Two parallel shafts in a printer must turn together through 60° when a clerk moves one lever. Please design the piece that joins their cranks; we need 3,000 a year.

Take the first shaft's centre as datum. The second lies 108 mm further along, at the same height. Each crank has a 6 mm pin at a radius of 12, which swings from 30° on one side of straight down to 30° on the other. The piece works in a space 2.6 mm wide between a steel side plate and the cranks' faces.

Three bearing bushes, 12 mm in diameter, stand out of the plate into that space. They are centred 16, 54 and 92 mm along, and 23.2, 28.2 and 23.2 mm down. If the far shaft sticks, a hard hand on the lever puts 200 N on the piece, pushing or pulling.

The cranks are equal and parallel, so a straight bar with holes 108 mm apart keeps both shafts in step. A flat laser blank of 2 mm galvanised sheet needs no tool and no bend. It leaves 0.6 mm of play in its space, where plate and cranks hold it on the pins without clips.

Pushing is the worst load. Between its pins the bar, 6 x 2, buckles at about 700 N; in 1.2 mm sheet that would be 150 N, less than the load. At the eyes, 10.6 across with 6.2 holes, 8.8 mm² of steel carries 200 N at 23 MPa.

The bar is narrower than its eyes for a reason. At the bottom of the swing its centre line is 12 mm down, and the outer bushes begin at 17.2. A bar as wide as the eyes would reach 17.3 and touch them. At 6 mm it clears them by about 2.

The model, in CadQuery:

```python
"""Release link, drawn in its place in the printer, at one end of its swing.

y runs along from the first shaft to the second, z up, and x out from the side plate.
The first shaft's centre is at y = 40, z = 116; the plate's outer face is at x = 159.
"""

import math
import cadquery as cq

SHEET = 2
FRAME_X = 157
FRAME_OUT = FRAME_X + SHEET
PRINT_Y = 94
RELEASE = (40, 116)
RELEASE_AT = 60
CRANK_R = 12
CRANK_PIN = 6
LINK_X = FRAME_OUT + 0.3


def polar(centre, radius, degrees):
    return (centre[0] + radius * math.cos(math.radians(degrees)), centre[1] + radius * math.sin(math.radians(degrees)))


def across(point):
    """The same place on the other side of the print line."""
    return (2 * PRINT_Y - point[0], point[1])


RELEASES = (RELEASE, across(RELEASE))
CRANK_PINS = [polar(centre, -CRANK_R, RELEASE_AT) for centre in RELEASES]


def at_x(x):
    """Workplane with y to the right and z up; it faces +x."""
    return cq.Workplane("YZ", origin=(x, 0, 0))


(y0, z0), (y1, z1) = CRANK_PINS

link = (
    at_x(LINK_X)
    .pushPoints([((y0 + y1) / 2, (z0 + z1) / 2)])
    .slot2D(math.dist(*CRANK_PINS) + 6, 6)
    .extrude(SHEET)
)
link = link.union(at_x(LINK_X).pushPoints(CRANK_PINS).circle((CRANK_PIN + 4.6) / 2).extrude(SHEET))
link = link.cut(at_x(LINK_X).pushPoints(CRANK_PINS).circle((CRANK_PIN + 0.2) / 2).extrude(SHEET))

result = link
```
